- Front of a small box round a battery isolator; it carries the switch.
- Datum: the switch's axis; x across, y up.
- The box's open front is 66 mm wide and runs from y = 31 to y = -51. Its lower wall slants, going 22 mm down for every 21 mm of depth toward the back.
- Four columns in the box, at (±26, 24) and (±26, -40), stop the lid and have pilot holes for 3.5 mm tapping screws with 6.6 mm heads. A foam gasket lies round the rim.
- Switch: 22 mm threaded neck with a nut behind, 40 mm collar, 46 mm knob. Turning it takes about 2 N m.
- Rain and dust.
- 50 needed a year.

This is a flat cover that must continue the box's outline, slanted lower edge included. Printed in PA12 powder, it gets that edge without a second operation.

It is 3.5 mm thick. The columns, not the gasket, take the screws' pull, so the lid stays flat and the foam is squeezed evenly.

The switch sits in a 22.3 mm hole. Its 2 N m reaches the box through four screws 35 and 48 mm from the axis, about 12 N each. Their holes are 3.9 mm. The nearest heads stand 9 mm clear of the knob, so a screwdriver reaches them with the switch in place. The holes lie inside the gasket, and under bare heads rain would seep through them past the foam. So each head is bedded in silicone sealant, of the neutral-cure kind that doesn't corrode the switch's copper; whenever the lid has been off, the old sealant is scraped away and renewed.

The outer edges are chamfered by 2.5 mm, which leaves a 1 mm straight side and sheds water past the joint. Only the front edge above the slant has no chamfer. With 2.5 mm there the flat would end at y = -42.5, and the lower two screw heads, which reach y = -43.3, would overhang it by 0.8 mm; 1.5 mm would clear them by 0.2 mm, which the screws' play in their holes uses up. Left plain, the flat runs to y = -45, 1.7 mm past the heads, and at 136° the edge is blunt enough.

CAD program (CadQuery, mm):

```python
"""Isolator lid. Carries the switch."""

import cadquery as cq

STOP_HOLE = 22.3
ISOLATOR_BOX = (66, 76, 42)
ISOLATOR_WALL = 3.5
ISOLATOR_TOP, ISOLATOR_FOOT, ISOLATOR_SCREWS = 31, 22, [(x, y) for x in (-26, 26) for y in (24, -40)]  # above the knob; the slanted foot; at the lid's corners

ISOLATOR_SEAM = ISOLATOR_BOX[2] - ISOLATOR_WALL


def isolator_body():
    """The whole box, from which the lid is cut. The origin lies on the switch's axis at the box's back, 42 mm behind the lid's front face; z points out of the front."""
    width, height, depth = ISOLATOR_BOX
    top, knee, foot = ISOLATOR_TOP, ISOLATOR_TOP - height, ISOLATOR_TOP - height - ISOLATOR_FOOT
    return (
        cq.Workplane("YZ")
        .polyline([(top, 0), (top, depth), (knee, depth), (foot, depth / 2), (foot, 0)])
        .close()
        .extrude(width / 2, both=True)
        # the front edge above the slant stays plain, so that the lower screws' heads lie on the flat
        .edges()
        .filter(lambda e: e.Center().z > 1 and abs(e.Center().y - knee) > 1)
        .chamfer(2.5)
    )


front = cq.Workplane("XY", origin=(0, 0, ISOLATOR_SEAM)).box(200, 200, 20, centered=(True, True, False))

lid = (
    isolator_body()
    .intersect(front)
    # the screws' heads are bedded in sealant, as their holes lie inside the gasket
    .faces(">Z")
    .workplane(origin=(0, 0, 0))
    .pushPoints(ISOLATOR_SCREWS)
    .hole(3.9)
    .faces(">Z")
    .workplane(origin=(0, 0, 0))
    .hole(STOP_HOLE)
)

result = lid
```
